- This piece carries a magnet-towed train round a right-angle corner and hides the belt below.
- Datum: deck surface z = 0; centre-line radius 200 mm, with 15 mm of straight at each end.
- Both ends continue 1.5 mm sheet: decks 135 mm wide overall, with a rail 56 mm wide and 24 mm high between them. Flat tongues reach 12 mm into the rail, against its inner flanks; the cover is lowered over them.
- The train's wheels run on the decks, about 50 mm from the centre line, and its side rollers along the rail's outer flanks.
- Inside the rail, a trolley's rollers bear on flanks and roof. Magnets pull through the roof with 95 N, 6 mm apart, of which the roof may take 1.5 mm.
- Belt rollers fill radii 140 to 259 mm, up to z = −5.5.
- It stands on a plate at z = −34. M4 screws come up through it at radii 138 and 262 mm, 22.5° and 67.5° round the bend.
- Wet wiping, spilt sauce; no openings.
- 200 a year.

The section must stay closed through a tight bend, which folded sheet can't do. At 200 a year a sand casting in A356 suits it, and aluminium lets the magnets' field through. Moving magnets do cause some eddy-current drag in it.

A cast surface is too rough and uneven for the rollers and the seams. The rail is therefore milled inside and out to a 1.5 mm wall, and the rest of the outside is milled too. The undersides of the decks and the insides of the skirts stay as cast.

The decks are 3.5 mm thick, 2 mm clear of the belt rollers. The skirts are 4 mm at the hem and thicken upward with 1.5° of draft, still about 3 mm clear of the rollers. Four bosses merge into them, each with an M4 thread 12 mm deep, so no screw shows on top. A 1 mm bevel at the rail's lower inside edges leads it over the tongues.

The model, in build123d:

```python
"""Corner cover. One casting. Its rail is milled inside and out to the running sheets' section, with a lead-in for their tongues."""

import math
from build123d import *

SHELF_Z, LANE_H, LANE_HALF = 163, 40, 67.5
DECK_Z = SHELF_Z + LANE_H  # the heights of lane, trolley and train count from the deck
RAIL_HALF = 28
RAIL_H = 24
SKIN = 1.5
CORNER_X, CORNER_R = 275, 200
CORNER_L = CORNER_R * math.pi / 2
CORNER_END = CORNER_X + CORNER_L
RUN_IN = 15  # the corner's cover ends this far into each leg
TRAY_T, COVER_DECK, COVER_SKIRT, COVER_DRAFT, COVER_BOSS, COVER_THREAD = 6, 3.5, 4, 1.5, 9.6, 12  # the corner's floor plate and cast cover
TRACK_Z = TRAY_T - LANE_H  # wear strips and corner tray make one level floor under the trolley
COVER_SCREWS = [(CORNER_X + CORNER_L * part, y) for part in (0.25, 0.75) for y in (-62, 62)]  # from below, between the belt's rollers
UP = (Align.CENTER, Align.CENTER, Align.MIN)


def tan(degrees):
    return math.tan(math.radians(degrees))


def rail(s):
    """The point of the centre line at s, as x + iy."""
    turn = min(max((s - CORNER_X) / CORNER_R, 0), math.pi / 2)
    return complex(min(s, CORNER_X) + CORNER_R * math.sin(turn), CORNER_R * (1 - math.cos(turn)) + max(s - CORNER_END, 0))


def lane_at(s, y=0, z=0):
    """A place on the lane, with x along it."""
    turn = min(max(math.degrees((s - CORNER_X) / CORNER_R), 0), 90)
    return Location((rail(s).real, rail(s).imag, DECK_Z), (0, 0, turn)) * Pos(0, y, z)


def turned(points):
    """A round piece about z from its half section, as (diameter, z)."""
    with BuildPart() as part:
        with BuildSketch(Plane.XZ):
            Polygon(*[(d / 2, z) for d, z in points], align=None)
        revolve(axis=Axis.Z)
    return part.part


COARSE = {3: 0.5, 4: 0.7, 6: 1}


def tapped_hole(d, depth):
    """A blind thread along -z, in a hole that is drilled three pitches deeper."""
    core, floor = d - COARSE[d], depth + 3 * COARSE[d]
    return turned([(0, 0), (d, 0), (d, -depth), (core, -depth), (core, -floor), (0, -floor - 0.3 * core)])


CORNER = Location((CORNER_X, CORNER_R, DECK_Z), (0, 0, 45))  # the corner's pieces lie about its centre, with their middle on -y


def in_corner(s, y):
    """A place of the lane, seen from the corner's centre."""
    return tuple((CORNER.inverse() * lane_at(s, y)).position)[:2]


def mirrored(half):
    """A section of the lane from the corners of one half, each as y, z and radius."""
    with BuildSketch() as section:
        Polygon(*[(side * y, z) for side in (1, -1) for y, z, _ in half[::side]], align=None)
        for y, z, radius in half:
            if radius:
                fillet([v for v in section.vertices() if math.dist((abs(v.X), v.Y), (y, z)) < 1e-6], radius)
    return section.sketch


def round_corner(half, run_in=RUN_IN):
    """That section, carried round the corner and straight on at both ends."""
    first, last = [Rot(0, 0, turn) * Pos(0, -CORNER_R) * (Plane.YZ * mirrored(half)) for turn in (-45, 45)]
    with BuildPart() as part:
        revolve(first, Axis.Z, 90)
        extrude(first, amount=run_in, dir=(-1, 1, 0))
        extrude(last, amount=run_in, dir=(1, 1, 0))
    return part.part


def cover_inside(hem):
    """The underside of a deck and the inside of its skirt, which stay as cast."""
    return [(LANE_HALF - COVER_SKIRT + (z - TRACK_Z) * -tan(COVER_DRAFT), z, radius) for z, radius in ((-COVER_DECK, 3), (hem, 0))]


def cover_bosses(hem):
    low, high = [COVER_BOSS / 2 + (z - TRACK_Z) * tan(1) for z in (hem, 1 - COVER_DECK)]
    with BuildPart() as bosses:
        with Locations(*[(*in_corner(*place), hem) for place in COVER_SCREWS]):
            Cone(low, high, 1 - COVER_DECK - hem, align=UP)
    return bosses.part


inner = RAIL_HALF - SKIN
half = [(inner, RAIL_H - SKIN, SKIN), (inner, 1 - COVER_DECK, 0), (inner + 1, -COVER_DECK, 0), *cover_inside(TRACK_Z)]
half += [(LANE_HALF, TRACK_Z, 0), (LANE_HALF, 0, 2 * SKIN), (RAIL_HALF, 0, SKIN), (RAIL_HALF, RAIL_H, 2 * SKIN)]
with BuildPart() as cover:
    add(round_corner(half))
    add(cover_bosses(TRACK_Z))
    with Locations(*[Location((*in_corner(*place), TRACK_Z), (180, 0, 0)) for place in COVER_SCREWS]):
        add(tapped_hole(4, COVER_THREAD), mode=Mode.SUBTRACT)

result = cover.part
```
